The head of a toy rover nods on top of a short mast. The child snaps the head on, tilts it, and it must stay there. Datum: the deck's seat, z 0, on the mast's axis; sizes in mm.

- Foot: a six-sided hole in the deck, 3.24 across flats at its mouth and 3.13 at its end, 5.3 deep, in a collar 5.3 across.
- Head: a round bar 3 across lies crosswise with its axis at z 15. Collars on the bar leave 9.2 between them.
- The head turns about the bar from 104 degrees forward to 142 back. Its nearest part between the collars passes 7.2 from the bar's axis.
- The head weighs about 3 g, centred 11 from the bar, so it pulls with 0.3 mN m at most.
- The bar goes in from the rear and can be pulled out again.
- 100,000 a year.

The jaws must grip for years without going slack, and open each time the head is pulled off. Acetal creeps little and springs back, so I mould the whole mast in it.

Three knuckles, together 8.8 mm wide, fit between the bar's collars with 0.2 mm on each side. They open to the rear through a 2.7 mm mouth, so a 3 mm bar spreads them by 0.3 mm. The lower jaw is flat and stiff. The front wall and the upper jaw form one thin spring, 0.85 mm at the wall, whose lip stays about 0.1 mm open on the bar. That lasting pressure gives the friction; I expect some 7 mN m against the 0.3 needed, to be tested.

The stem is 3.2 mm across. Its foot is a round peg of 3.28 mm, 2.9 mm long, which beds into the flats of the deck's hole, under a 5 mm shoulder. The mould parts through the mast's axis, and one side core forms the jaws.

CAD program (CadQuery, mm):

```python
"""Mast."""

import cadquery as cq

CRUSH = 0.08  # a round peg over its nominal size; over the flats of its tapering hole that is 0.04 at the mouth and 0.09 near the peg's end, where it is more than the mouldings scatter and less than splits the boss
GRIP = 0.1  # a springy jaw is moulded so much closer than the bar that it holds
GAP = 0.1
LEAD = 0.3  # lead-in chamfer
HEAD_PIVOT = (-0.8, 64)
POST_SEAT = 49
POST_PEG = 3.2
POST_COLLAR = 5.2
POST_FOOT = 2.9
BAR_D = 3
CLIP_MOUTH, CLIP_WALL = 2.7, 0.85  # the jaws open 0.3 as the bar goes in, and stay 0.1 open


def side(x, at=(0, 0)):
    """Seen from the left: (y, z)."""
    return cq.Workplane("YZ", origin=(x, *at))


def spun(profile):
    """A profile of (radius, height) revolved about the z axis."""
    return cq.Workplane("XZ").polyline(profile).close().revolve(360, (0, 0), (0, 1))


def post_foot():
    r = (POST_PEG + CRUSH) / 2
    return [(0, -POST_FOOT), (r - LEAD, -POST_FOOT), (r, LEAD - POST_FOOT), (r, 0), (POST_COLLAR / 2 - 0.1, 0.02), (POST_COLLAR / 2 - 0.1, 1.3)]


MAST_HIGH = HEAD_PIVOT[1] - POST_SEAT
CLIP_X, CLIP_R, CLIP_REAR = 4.4, 2.55, 2.3


def clip_room(plane):
    """The bar lies on the flat lower jaw and against the front wall. Wall and upper jaw are one thin spring, whose lip bears on the bar.."""
    r, crest = BAR_D / 2, CLIP_MOUTH - BAR_D / 2
    lip = ((r - GRIP) ** 2 - crest ** 2) ** 0.5
    diagonal = 0.5 ** 0.5
    return (
        plane.moveTo(-r, GAP)
        .threePointArc((-r * diagonal, GAP + r * diagonal), (0, r + GAP))
        .lineTo(lip, crest)
        .lineTo(lip + 0.3, crest)
        .lineTo(CLIP_REAR, r + 0.2)
        .lineTo(CLIP_REAR, -r - LEAD)
        .lineTo(CLIP_REAR - 0.6, -r)
        .lineTo(0.8 - r, -r)
        .threePointArc((0.8 - r - 0.8 * diagonal, 0.8 - r - 0.8 * diagonal), (-r, 0.8 - r))
        .close()
    )


def make_mast():
    under, face = MAST_HIGH - CLIP_R, BAR_D / 2 + CLIP_WALL
    mast = spun([*post_foot(), (1.6, 1.4), (1.6, under - 2.2), (2.15, under - 2.1), (2.25, under + 0.3), (0, under + 0.3)])
    # Three knuckles, open to the rear
    for x0, x1, less in ((-CLIP_X, -1.75, 0), (-1.75, -1.3, 0.3), (-1.3, 1.3, 0), (1.3, 1.75, 0.3), (1.75, CLIP_X, 0)):
        knuckle = (
            side(x0, (0, MAST_HIGH))
            .polyline([(less - face, less - CLIP_R), (CLIP_REAR, less - CLIP_R), (CLIP_REAR, face + GAP - less), (less - face, face + GAP - less)])
            .close()
            .extrude(x1 - x0)
            .edges("<Y and >Z")
            .fillet(2.2 - less)
        )
        mast = mast.union(knuckle)
    return mast.cut(clip_room(side(0, (0, MAST_HIGH))).extrude(CLIP_X, both=True))


result = make_mast()
```
